People will lean on this robot's head and pick it up by it, and the neck takes both loads into the torso. Datum: centre of the torso's top face, y to the back, z up.

- Torso: the roof is 10 mm thick over a width of 68 mm, and 43 mm deep from front to back. It may be recessed and pierced to suit. It takes M3 screws from above at x ±25, y 0.
- Head: 42 wide, 33 deep. It slides on from above and is held by one M3 screw from behind, 10 mm above its underside. It has 37 mm of solid height for a joint.
- Loads: 100 N down on the head, perhaps off-centre, and 32 N up.
- The neck should show no more than 60 mm between torso and head.
- The top of the torso should stay flat beside it.
- Make one a year, for a dry room.

An off-centre hand bends the neck, and a print is weakest between its layers. I print it in PLA lying on its back, so the layers run from end to end.

The shaft is 16 mm square and shows 42 mm. On top, an eight-sided tenon, 14 mm across and 20 mm tall, enters the head. The head rests on the narrow ledge round it, roughly 60 mm², so 100 N gives under 2 MPa there. An M3 insert in the tenon's back takes the head's screw, which also carries the 32 N lift.

The foot is 61 mm long and lies in the roof, flush with its top. It is 4 mm deep at the two countersunk screws and deepens to 8 mm under the shaft, where bending is greatest. A second tenon goes on through the full 10 mm of roof, so a sideways push bears on the roof and not on the screws alone.

The model, in FreeCAD:

```python
"""Neck."""

import FreeCAD as App
import Part
from FreeCAD import Vector

LEAD = 0.5  # lead-in chamfer
M3_CLEAR = 3.4
SINK_D = 6.72
INSERT_D = 4
INSERT_HOLE = 6.5
INSERT_LEAD = 0.3
ROOF_T = 10
NECK_W, NECK_H, NECK_R = 16, 42, 2
NECK_FOOT_L, NECK_SCREW_X = 61, 25
NECK_FOOT_T, NECK_ROOT_T, NECK_KNEE_X = 4, 8, 20  # the foot deepens toward the neck
TENON_L, TENON_W, TENON_BEVEL = 20, 14, 3.5
UP = Vector(0, 0, 1)
BACK = Vector(0, 1, 0)
SIDES = (-1, 1)

NECK_SCREWS = [(Vector(a * NECK_SCREW_X, 0, 0), UP) for a in SIDES]
TENON_INSERT = (Vector(0, NECK_W / 2, NECK_H + TENON_L / 2), BACK)


def polygon(points):
    """A flat face with corners at points."""
    return Part.Face(Part.makePolygon(points + points[:1]))


def bore(part, spots, d, depth, lead=0.0):
    """Holes that go in from the faces at spots, with a chamfer at the mouth."""
    for point, way in spots:
        part = part.cut(Part.makeCylinder(d / 2, depth, point, way * -1))
        if lead:
            part = part.cut(Part.makeCone(d / 2 + lead, d / 2, lead, point, way * -1))
    return part


def insert_holes(part, spots, depth=INSERT_HOLE):
    return bore(part, spots, INSERT_D, depth, INSERT_LEAD)


def sunk_holes(part, spots, depth, d=M3_CLEAR):
    return bore(part, spots, d, depth, (SINK_D - d) / 2)


def tenon(play, z=0):
    """The eight-sided section of the neck's two tenons, flush with the neck's back"""
    y = (NECK_W - TENON_W) / 2
    half = TENON_W / 2 + play
    flat = half - (TENON_BEVEL + play / 2)
    corners = [
        (half, -flat), (half, flat), (flat, half), (-flat, half),
        (-half, flat), (-half, -flat), (-flat, -half), (flat, -half),
    ]
    return polygon([Vector(a, y + b, z) for a, b in corners])


def neck_foot(play):
    """The neck's foot, or with play its recess; the front is bevelled so that the recess prints without support"""
    half, end, root = NECK_W / 2 + play, NECK_FOOT_L / 2 + play, NECK_ROOT_T + play
    side = [(-half - LEAD, 0), (root - half - LEAD, -root), (half, -root), (half, 0)]
    bar = polygon([Vector(-end, y, z) for y, z in side]).extrude(Vector(2 * end, 0, 0))
    underside = [(half, -root), (NECK_KNEE_X + 2 * play, -NECK_FOOT_T), (end, -NECK_FOOT_T), (end, 0)]
    outline = underside + [(-x, z) for x, z in reversed(underside)]
    front = polygon([Vector(x, -NECK_W, z) for x, z in outline]).extrude(Vector(0, 2 * NECK_W, 0))
    return bar.common(front)


# the foot ends flush with the neck's front
foot = neck_foot(0).cut(
    Part.makeBox(2 * NECK_FOOT_L, NECK_W, 2 * NECK_W, Vector(-NECK_FOOT_L, -1.5 * NECK_W, -NECK_W))
)

neck = Part.makeBox(NECK_W, NECK_W, NECK_H, Vector(-NECK_W / 2, -NECK_W / 2, 0))
rear = [e for e in neck.Edges if e.BoundBox.ZLength > NECK_H / 2 and e.CenterOfMass.y > 0]
neck = neck.makeChamfer(NECK_R / 2, rear)  # the rear edges lie on the printer's bed
front = [e for e in neck.Edges if e.BoundBox.ZLength > NECK_H / 2 and e.CenterOfMass.y < 0]
neck = neck.makeFillet(NECK_R, front)

# the upper tenon carries the head; the lower one goes through the torso's roof and takes a push on the head
tenons = tenon(0, -ROOF_T).extrude(UP * (ROOF_T + NECK_H + TENON_L))
tenons = tenons.makeChamfer(LEAD, [e for e in tenons.Edges if e.BoundBox.ZLength < 0.01])

neck = neck.multiFuse([tenons, foot]).removeSplitter()
neck = sunk_holes(neck, NECK_SCREWS, NECK_FOOT_T)
neck = insert_holes(neck, [TENON_INSERT])

result = neck.removeSplitter()
Part.show(result)
```
